Outer half of a see-through shoulder block on a toy robot's right side. Datum: centre plane, this side -x; points are (y backwards, z from floor), mm.
- Inner half: seam x -17.5; 2 mm screws arrive at (12, 101.5) and (20, 115), where recesses 4.3 mm wide and 0.5 deep take the ends of this half's bosses.
- Wheels on 2 mm axles: (27.4, 124.2), inner face x -25.6; (29.1, 82.4), inner face x -24.7. 90 N pull.
- Arm: turns about (9, 90.4), outer face x -21.8, bore 3.7; a 1.7 mm screw holds it at x -17.2.
- Launcher: post 3.4 thick, centred on the seam, 3.3 radius, swings 90° forward about a 2 mm pin at (7.5, 121.5).
- Cranks at (29, 96) and (23.5, 104): screws with 5 mm heads go in from outside.
- Fin on the outside, x -24.2: 2 mm pegs at (9.3, 109.5/114.5); its lip laps the top ahead of y 9.3, above z 124.4. 30 N down.
- 100,000 a year.

One wheel and the arm sit below the block, so a plate 2.2 mm thick hangs from its outer side, from x -22 to -24.2. The arm swings inside this plate on a 3.5 mm stub with a pilot hole for its screw. Under the lower wheel's 90 N the plate bends at about 50 MPa, near the plastic's limit, and is to be tested.

Clear ABS, moulded and pulled off at the seam, leaves 1.2 mm walls. Beside the launcher's slot the shell would be solid for 5 mm, which would sink and slow the moulding. So it is hollowed there from outside, under the fin, 3.8 mm deep, which leaves 1.2 mm walls and a 4.4 mm boss round the launcher's pin. The hollow runs only behind and below this boss, as ahead of it there is room for no more than a sliver. Up to about 2.7 mm of plastic is left in that front corner and behind the fin's lip, against 2.8 mm at the plate's raised rim. Each axle gets a boss behind its wheel, so that about 5.5 mm of plastic grips it against the pull, and a short lead-in guides the pin.

The launcher's post turns in a slot, half of it in this shell. The slot's floor and end wall are the stops for the 90 degrees.

The cranks' screws must pass right through the closed block. Two tubes with 5.3 mm bores lead them in from outside, so that the block can be built first and fitted whole.

The upper front corner is cut away for the fin's lip, and two holes take its pegs.

The model, in CadQuery:

```python
"""Right pod outer."""

import math
import cadquery as cq


def rect(u0, u1, v0, v1):
    return [(u0, v0), (u1, v0), (u1, v1), (u0, v1)]


def circle(centre, diameter):
    return (*centre, diameter)


WALL = 1.5
DRAFT = 1.0
CORE_DRAFT = 0.6  # bosses, ribs and bores
LINE_DEPTH = 0.25
PLAY = 0.2  # on a diameter that turns
GLUE_PLAY = 0.06
PIN_D = 2.0
PIN_BORE, PIN_GRIP = PIN_D + PLAY, PIN_D - 0.03  # a pin grips by its knurl, 2.2 across, which is drawn plain
AXLE_L = 14
PIVOT_PIN_L = 9
PEG_D = 2.0  # trims sit on pegs
SCREW = dict(d=2.0, length=6, head_d=3.8, head_h=1.66, pilot=1.6, clear=2.2, sink=4.2, boss=4.2)
SMALL_SCREW = dict(d=1.7, length=5, head_d=3.2, head_h=1.41, pilot=1.35, clear=1.9, sink=3.5, boss=3.8)
FLANGE_D = 5.0
SPIGOT = 0.5
BIG_WHEEL_D = 18.6
SMALL_WHEEL_D = 15.2
AXLE_SEAT = 7.0  # from the wheel's inner face to the axle's head
POD_TRACKS = (25.6, 24.7)
ANKLE = (-4.5, 22.2)
LINK_PIVOTS = [(10, 96), (4.5, 104)]
LINK_L = 19
POD_IN, POD_SEAM, POD_OUT, POD_FRONT, POD_BOTTOM, POD_TOP = 13.4, 17.5, 24.2, 4, 95.8, 126.6
POD_SIDE = [(POD_FRONT, 97), (5.6, POD_BOTTOM), (21.5, POD_BOTTOM), (25, 91.6), (33.4, 91.6, 3), (33.4, 99), (32.4, 108), (31.5, 123.6),
            (20, 123.6), (17, POD_TOP), (6.5, POD_TOP), (POD_FRONT, 123)]
POD_RUNGS_Z = (104.2, 107.4, 112.6, 116, 121.5)
POD_LUG, POD_LUG_X = [(23.6, 123), (23.6, 127), (25, 128.3), (29.6, 128.3), (31, 126.6), (31, 123)], 19.9
POD_PANEL = [(15, 101), (24, 101), (28.5, 108), (28.5, 113.5), (15.5, 113.5)]
POD_SCREWS = [(12, 101.5), (20, 115)]
CAR_FLOOR = ANKLE[0] + ANKLE[1] + LINK_L  # both wheels reach back to this y
POD_AXLES = [(CAR_FLOOR - BIG_WHEEL_D / 2, 124.2), (CAR_FLOOR - SMALL_WHEEL_D / 2, 82.4)]
PLATE_IN, PLATE_RAISED = 22, 24.8
PLATE_SIDE = [(7.2, 97), (5.8, 91.5, 3), (7.2, 87.4), (10.4, 85.8), (10.4, 77), (18, 76), (28, 77.6), (32.8, 79.4, 2), (32.8, 86, 2), (27.5, 88.3), (25.6, 92.4), (21, 97)]
PLATE_RIM = [(10.6, 77.2), (13, 76.9), (13, 95), (8, 95), (6.4, 91.4), (7.6, 88), (10.6, 86.2)]
PLATE_PANEL = [(15, 78.5), (21, 78.6), (21, 88), (18.5, 92.5), (15, 90)]
AXLE_BOSS_D, POD_WALL, CHANNEL_END = 6.4, 1.2, 105.5
FIN_SEAM = 9.3
FIN_PEGS_Z = (109.5, 114.5)
FIN_LIP_Z = 124.4
SHOULDER = (9, 90.4)
SPIGOT_D = 3.5
SHOULDER_SEAT = 17.2
GUN_PIVOT, GUN_POST_R, GUN_POST_HALF = (7.5, 121.5), 3.3, 1.7


def inset(outline, wall):
    """The outline with every side moved inward by wall."""
    corners = [cq.Vector(u, v) for u, v, *_ in outline]
    turn = math.copysign(1, sum(a.cross(b).z for a, b in zip(corners, corners[1:] + corners[:1])))
    moved = []
    for k, (_, _, *radius) in enumerate(outline):
        before, after = (corners[k] - corners[k - 1]).normalized(), (corners[(k + 1) % len(corners)] - corners[k]).normalized()
        point = corners[k] + cq.Vector(0, 0, turn).cross(before + after) * (wall / (1 + before.dot(after)))
        moved.append((point.x, point.y, *[r - wall for r in radius if r - wall > 0.4]))
    return moved


def profile(outline, x):
    """A polygon with its rounded corners, drawn across the x axis; its first corner is sharp."""
    corners = [cq.Vector(u, v) for u, v, *_ in outline]
    drawn = cq.Workplane("YZ", origin=(x, 0, 0)).moveTo(*outline[0][:2])
    for k in range(1, len(outline)):
        corner = corners[k]
        if len(outline[k]) == 2:
            drawn = drawn.lineTo(corner.x, corner.y)
            continue
        radius = outline[k][2]
        before = (corner - corners[k - 1]).normalized()
        after = (corners[(k + 1) % len(corners)] - corner).normalized()
        half = math.acos(before.dot(after)) / 2
        start = corner - before * (radius * math.tan(half))
        end = corner + after * (radius * math.tan(half))
        middle = corner + (after - before).normalized() * (radius / math.cos(half) - radius)
        drawn = drawn.lineTo(start.x, start.y).threePointArc((middle.x, middle.y), (end.x, end.y))
    return drawn.close()


def prism(outline, start, end, lean=0):
    """An extrusion from start to end along x, which narrows by the draft angle lean."""
    length = abs(end - start)
    narrowing = length * math.tan(math.radians(lean))
    if isinstance(outline, tuple):
        y, z, diameter = outline
        if not lean:
            return cq.Workplane("YZ", origin=(start, y, z)).circle(diameter / 2).extrude(end - start)
        cone = cq.Solid.makeCone(diameter / 2, diameter / 2 - narrowing, length,
                                 cq.Vector(start, y, z), cq.Vector(math.copysign(1, end - start), 0, 0))
        return cq.Workplane(obj=cone)
    if not lean:
        return profile(outline, start).extrude(end - start)
    ends = [profile(outline, start).val(), profile(inset(outline, narrowing), end).val()]
    return cq.Workplane(obj=cq.Solid.makeLoft(ends, True))


def pilot(centre, screw, mouth, floor):
    """A drafted hole in which the screw forms its thread."""
    return prism(circle(centre, screw["pilot"] + 0.06), mouth, floor, CORE_DRAFT)


def rib(outline, tip, root):
    """In a shell's room: a rib or boss that stays standing, and thickens toward its root."""
    return prism(outline, tip, root, -CORE_DRAFT)


def facet(inside, a, b, c, wall=0):
    """What lies beyond the plane through a, b and c."""
    p, q, r = cq.Vector(*a), cq.Vector(*b), cq.Vector(*c)
    normal = (q - p).cross(r - p).normalized()
    normal = normal * math.copysign(1, normal.dot(p - cq.Vector(*inside)))
    return cq.Workplane(cq.Plane(origin=p - normal * wall, normal=normal)).rect(600, 600).extrude(100)


LINK_PINS = [(y + LINK_L, z) for y, z in LINK_PIVOTS]


def pod_half_form(wall):
    inside = (POD_SEAM, 15, 110)
    form = prism(inset(POD_SIDE, wall), POD_SEAM, POD_OUT - wall, DRAFT)
    return form.cut(facet(inside, (POD_OUT, 23.5, 96), (POD_OUT, 31, 107), (21, 33.4, 96), wall))


def launcher_slot():
    """Half of the slot for the launcher's post; its floor and its end are the stops. A shallow channel runs on down the front."""
    (y, z), cheek = GUN_PIVOT, POD_SEAM + GUN_POST_HALF
    slot = prism(rect(0, y + GUN_POST_R, z - GUN_POST_R, 130), POD_SEAM, cheek)
    channel = prism(rect(0, POD_FRONT + LINE_DEPTH, CHANNEL_END, z - GUN_POST_R - POD_WALL), POD_SEAM, cheek)
    return slot, channel


def cheek_outline():
    y, z = GUN_PIVOT
    back, under, lining = y + GUN_POST_R + POD_WALL, z - GUN_POST_R - POD_WALL, POD_FRONT + POD_WALL + 0.3
    return [(0, CHANNEL_END - 1), (lining, CHANNEL_END - 1), (lining, under), (back, under), (back, 130), (0, 130)]


def hollow_outline():
    """Beside the launcher's slot, behind and below its pin; the slanting side runs through the pin's centre."""
    (y, z), front, top = GUN_PIVOT, POD_FRONT + POD_WALL + 0.3, FIN_LIP_Z - 0.1 - POD_WALL
    back, under = y + GUN_POST_R, z - GUN_POST_R
    return [(front, under), (back, under), (back, top), (2 * y - front, top), (front, 2 * z - top)]


def make_left_pod_outer():
    """Outer shell; its plate hangs down beside the arm and carries the shoulder and the small wheel."""
    part = (
        pod_half_form(0)
        .union(prism(PLATE_SIDE, PLATE_IN, POD_OUT))
        .union(prism(rect(6.4, 21.5, POD_BOTTOM - 0.2, 97), PLATE_IN, POD_SEAM, DRAFT))
        .union(prism(PLATE_RIM, POD_OUT, PLATE_RAISED, 8))
        .union(prism(PLATE_PANEL, POD_OUT, PLATE_RAISED, 30))
        .union(prism(POD_PANEL, POD_OUT, 25, 30))
        .union(prism(circle(POD_AXLES[0], AXLE_BOSS_D), POD_SEAM, POD_OUT, DRAFT))
        .union(prism(POD_LUG, POD_LUG_X, POD_OUT, DRAFT))
    )

    room = (
        pod_half_form(POD_WALL)
        .cut(rib(circle(POD_AXLES[0], AXLE_BOSS_D + 0.1), POD_SEAM, POD_OUT))
        .cut(rib(cheek_outline(), POD_SEAM, POD_OUT))
    )
    for centre in POD_SCREWS:
        room = room.cut(rib(circle(centre, SCREW["boss"]), POD_SEAM, POD_OUT))
    for centre in LINK_PINS:  # tubes that lead the links' screws in
        room = room.cut(rib(circle(centre, FLANGE_D + 2.2), POD_SEAM, POD_OUT))
    part = part.cut(room)

    for tool in launcher_slot():
        part = part.cut(tool)

    # hollow under the fin, which spares a boss for the launcher's pin
    floor = POD_SEAM + GUN_POST_HALF + POD_WALL
    hollow = prism(hollow_outline(), POD_OUT, floor, CORE_DRAFT)
    part = part.cut(hollow.cut(rib(circle(GUN_PIVOT, PIN_D + 2 * POD_WALL), POD_OUT, floor)))

    for z in POD_RUNGS_Z:
        part = part.cut(prism(rect(0, POD_FRONT + LINE_DEPTH + 0.05, z - 0.25, z + 0.25), POD_SEAM, POD_OUT, -CORE_DRAFT))
    part = part.cut(prism(rect(0, FIN_SEAM + 0.1, FIN_LIP_Z - 0.1, 130), POD_SEAM, POD_OUT, -CORE_DRAFT))

    part = part.union(prism(circle(POD_AXLES[1], 4.6), PLATE_IN, POD_SEAM, CORE_DRAFT))
    for centre, track in zip(POD_AXLES, POD_TRACKS):
        part = (
            part.union(prism(circle(centre, 5.8), POD_OUT, track - 0.15, 10))
            .cut(prism(circle(centre, PIN_GRIP), track, track + AXLE_SEAT - AXLE_L - 0.3))
            .cut(prism(circle(centre, PIN_BORE), track, track - 1))  # lead-in
        )

    # The thread's side: the boss's spigot and the pilot hole.
    for centre in POD_SCREWS:
        tip = POD_SEAM - SPIGOT
        part = part.union(prism(circle(centre, SCREW["boss"]), POD_SEAM, tip))
        part = part.cut(pilot(centre, SCREW, tip, POD_OUT - POD_WALL))

    part = (
        part.union(prism(circle(SHOULDER, SPIGOT_D), PLATE_IN, SHOULDER_SEAT, CORE_DRAFT))
        .cut(pilot(SHOULDER, SMALL_SCREW, SHOULDER_SEAT, PLATE_IN))
        .cut(prism(circle(GUN_PIVOT, PIN_GRIP), POD_SEAM, POD_IN + PIVOT_PIN_L + 0.4))
    )
    for centre in LINK_PINS:
        part = part.cut(prism(circle(centre, FLANGE_D + 0.3), POD_SEAM, POD_OUT + 1, -CORE_DRAFT))
    for z in FIN_PEGS_Z:
        part = part.cut(prism(circle((FIN_SEAM, z), PEG_D + GLUE_PLAY), POD_OUT, POD_OUT - WALL - 0.1))
    return part


piece = make_left_pod_outer()

result = piece.mirror("YZ")
```
